We need 900 fixed contacts a year, three for each 38 kV vacuum breaker, which carry 1200 A all the time and interrupt 25 kA without the arc burning one spot. Each sits on a Ø40 copper stem with a Ø20 spigot 4 mm high, and on its way in passes a Ø80 opening in the shield round it. It meets a Ø76 moving contact that arrives at about 1.2 m/s and presses with 3.2 kN; seen on its own face, that contact has four 4 mm slots, which start 23 mm from the axis at 0, 90, 180 and 270° and run out anticlockwise to the rim, square to the radius.

The arc has to be kept moving, and the contact's own current can do that. Four 4 mm slots, cut right through, divide the rim into petals, so the current has to run round a petal to reach the arc, and the field of this loop drives the arc along the rim.

The slots run clockwise seen on this face, the mirror image of the moving contact. Face to face, slots and petals then lie over each other and both loops push the same way; with two contacts of the same hand they would cross. The slots begin 21 mm from the axis, just outside the Ø40 stem.

A recess in the face, Ø26 and 2 mm deep, keeps the touching surface and the first arc off the centre. The disc is Ø76 × 14 mm, 2 mm clear of the opening all round, with edges rounded by 4 mm to ease the field.

Copper-chromium conducts well and resists welding. The two metals hardly dissolve in each other, so the blank is sintered from powder, then turned and slotted.

CAD program (build123d, mm):

```python
"""Fixed contact. The other hand: face to face, the petals lie over each other, and the current's loop drives the arc round the rim."""

import math
from build123d import *

CONTACT_D = 76
CONTACT_T = 14
CONTACT_SPIGOT = (20, 4)
CONTACT_DIMPLE, CONTACT_SLOT, CONTACT_SLOT_X = 2, 4, 23


def outline(corners, plane=Plane.XY):
    """A polygon of corners (u, v) or (u, v, radius)."""
    with BuildSketch(plane) as shape:
        Polygon(*[corner[:2] for corner in corners], align=None)
        for radius in sorted({corner[2] for corner in corners if len(corner) > 2}):
            points = shape.vertices()
            fillet([min(points, key=lambda p: math.dist((p.X, p.Y), corner[:2])) for corner in corners if corner[2:] == (radius,)], radius)
    return shape.sketch


def turn(corners):
    """A body of revolution about z from corners (radius, z) or (radius, z, rounding)."""
    revolve(outline(corners, Plane.XZ), Axis.Z)


def slotted_contact():
    """Its back on z = 0."""
    spigot, deep = CONTACT_SPIGOT[0] / 2 + 0.05, CONTACT_SPIGOT[1] + 0.1
    turn([(0, deep), (spigot, deep), (spigot, 0), (CONTACT_D / 2, 0, 4), (CONTACT_D / 2, CONTACT_T, 4), (13, CONTACT_T), (11, CONTACT_T - CONTACT_DIMPLE),
          (0, CONTACT_T - CONTACT_DIMPLE)])
    with BuildSketch() as slots, PolarLocations(CONTACT_SLOT_X, 4):
        SlotCenterPoint((0, 20), (0, 40), CONTACT_SLOT)
    extrude(slots.sketch, CONTACT_T, mode=Mode.SUBTRACT)


with BuildPart() as piece:
    slotted_contact()
    mirror(about=Plane.XZ, mode=Mode.REPLACE)

result = piece.part
```
